Each paint atomizer has four needle valves, and each needs a seat that a dealer can renew: 1,200 a year plus spares.

Datum: the face toward the needle. The seat lies in a 9 mm round pocket whose flat floor is 2.5 mm behind the datum, with a 3 mm feed hole in its middle. A steel ring, 8.9 mm outside and 5.2 mm inside, clamps it from the front. The needle is stainless, with a 90° cone that measures 3.1 mm across at the datum when shut, and it lifts 1.5 mm.

A spring shuts it with 54 N, against up to 17 N of paint on the needle's stem and 14 to 28 N of drag from its O-rings. Up to 300 cc a minute of paint passes at 13.8 bar, and other valves carry solvent or air. It must seal without lapping.

A steel cone on a steel seat would need lapping. Acetal gives way slightly and seals as turned, and it stands up to paint and solvent. A part this simple comes off the bar in one go.

The bore is 2.5 mm; 300 cc/min goes through it at about 1 m/s. Its edge has a 45° land of 0.3 mm that matches the needle's cone and ends at 3.1 mm. The land's projected area is 2.6 mm². The spring's whole 54 N would press it with about 20 MPa, well under what acetal bears. Paint and drag leave 9 to 23 N, or 3.4 to 8.7 MPa: still over twice the paint's 1.4 MPa, and enough to seal.

Both faces are the same, land included, so a worn seat can be turned over and used again. It also can't be fitted wrongly. The outside is 8.9 mm, to drop into the pocket, with 0.5 mm chamfers at both ends. At 2.5 mm thick it stands level with the datum, and the ring clamps it flat on the pocket's floor, which makes the seal behind.

The part in FreeCAD (millimetres):

```python
"""Valve seat."""

import FreeCAD as App
import Part
from FreeCAD import Vector

SLIP = 0.1  # taken off a spigot
POCKET_R = 7.5
SEAT_R = 10
POCKET_D = 9
SEAT_D = 2.5
SEAT_LAND = 0.3


def broken(section):
    """A section's corners as points on the XZ plane, each cut back by its chamfer."""
    spots, path = [Vector(p[0] / 2, 0, p[1]) for p in section], []
    for k, (here, point) in enumerate(zip(spots, section)):
        size = point[2]
        back = (spots[k - 1] - here).normalize()
        on = (spots[(k + 1) % len(spots)] - here).normalize()
        path += [here + back * size, here + on * size]
    return path


def half_section(section):
    path = broken(section)
    return Part.Face(Part.makePolygon(path + path[:1]))


SEAT_T = SEAT_R - POCKET_R
VALVE_SEAT = [(SEAT_D, -SEAT_T, SEAT_LAND), (POCKET_D - SLIP, -SEAT_T, 0.5), (POCKET_D - SLIP, 0, 0.5), (SEAT_D, 0, SEAT_LAND)]

seat = half_section(VALVE_SEAT).revolve(Vector(0, 0, 0), Vector(0, 0, 1), 360)

result = seat
Part.show(result)
```
